Inside a parts washer's tank, a removable work shelf rests along each long wall on one of these supports, 40,000 a year, in water-based degreaser up to 40 °C. The steel wall leans outward by 1.2° toward the top; it is flat below the shelf's seat, and a bead recedes from the seat upward. The shelf stands on a downturned flange 410 mm long and 1.2 mm thick, whose outer face is 6.6 mm from the wall when centred and up to 13.2 mm when the shelf is pushed across; the shelf's panel overhangs the flange's ends 14.8 mm above the seat, the shelf must not slide lengthwise by more than 5 mm, and one support may carry 160 N.

A plain angle does the job, stamped from 1.2 mm steel DC01 and spot-welded to the wall. The welded leg points down, because the wall above the seat is beaded, and it is bent to follow the 1.2° lean so that it lies flat.

The ledge is 20 mm wide. With the shelf pushed fully across, the flange's inner face is 14.4 mm from the wall, which leaves 5.6 mm of ledge. The load then acts about 14 mm out. Even if only 100 mm of the ledge's length takes it, 160 N x 14 mm / 24 mm³ gives 93 MPa.

Both ends are turned up as stops. Their inner faces are 413.6 mm apart, so the 410 mm flange has 3.6 mm of play in all. They rise 10 mm, which catches the flange and stays 4.8 mm below the overhanging panel. Their upper corners are rounded to 3 mm for the hands that lift the shelf out.

The part in CadQuery (millimetres):

```python
"""Shelf support."""

from math import cos, radians, sin, tan
import cadquery as cq

DRAFT = 1.2
SUPPORT_L = 416
SUPPORT_W = 20
SUPPORT_T = 1.2
END_STOP_W = 15
END_STOP_H = 10
TIP_R = 3

t, end = SUPPORT_T, SUPPORT_L / 2 - SUPPORT_T / 2
a = radians(DRAFT)
corner = t / 2 * (tan(a) + 1 / cos(a))  # from the middle line to the sharp corners, along y
foot = t / 2 + (SUPPORT_W - t / 2) * tan(a)  # the middle of the wall's lower end

# the wall lies toward -y, the ledge on z = 0
support = (
    cq.Workplane("YZ")
    .polyline([
        (SUPPORT_W, 0),
        (t / 2 - corner, 0),
        (foot - t / 2 * cos(a), -SUPPORT_W - t / 2 * sin(a)),
        (foot + t / 2 * cos(a), -SUPPORT_W + t / 2 * sin(a)),
        (t / 2 + corner, -t),
        (SUPPORT_W, -t),
    ])
    .close()
    .extrude(end - 2 * t, both=True)
    .edges("|X").edges(cq.selectors.NearestToPointSelector((0, t, -t))).fillet(t)
    .edges("|X").edges(cq.selectors.NearestToPointSelector((0, 0, 0))).fillet(2 * t)
)

# the ends are turned up, and hold the work shelf between them
outer, inner = end + t / 2, end - t / 2
ends = (
    cq.Workplane("XZ", origin=(0, SUPPORT_W, 0))
    .polyline([
        (-outer, END_STOP_H),
        (-outer, -t),
        (outer, -t),
        (outer, END_STOP_H),
        (inner, END_STOP_H),
        (inner, 0),
        (-inner, 0),
        (-inner, END_STOP_H),
    ])
    .close()
    .extrude(END_STOP_W)
    .edges("|Y").edges(">>Z[1]").fillet(t)
    .edges("|Y").edges("<Z").fillet(2 * t)
)

result = support.union(ends).edges("|X").edges(">Z").fillet(TIP_R)
```
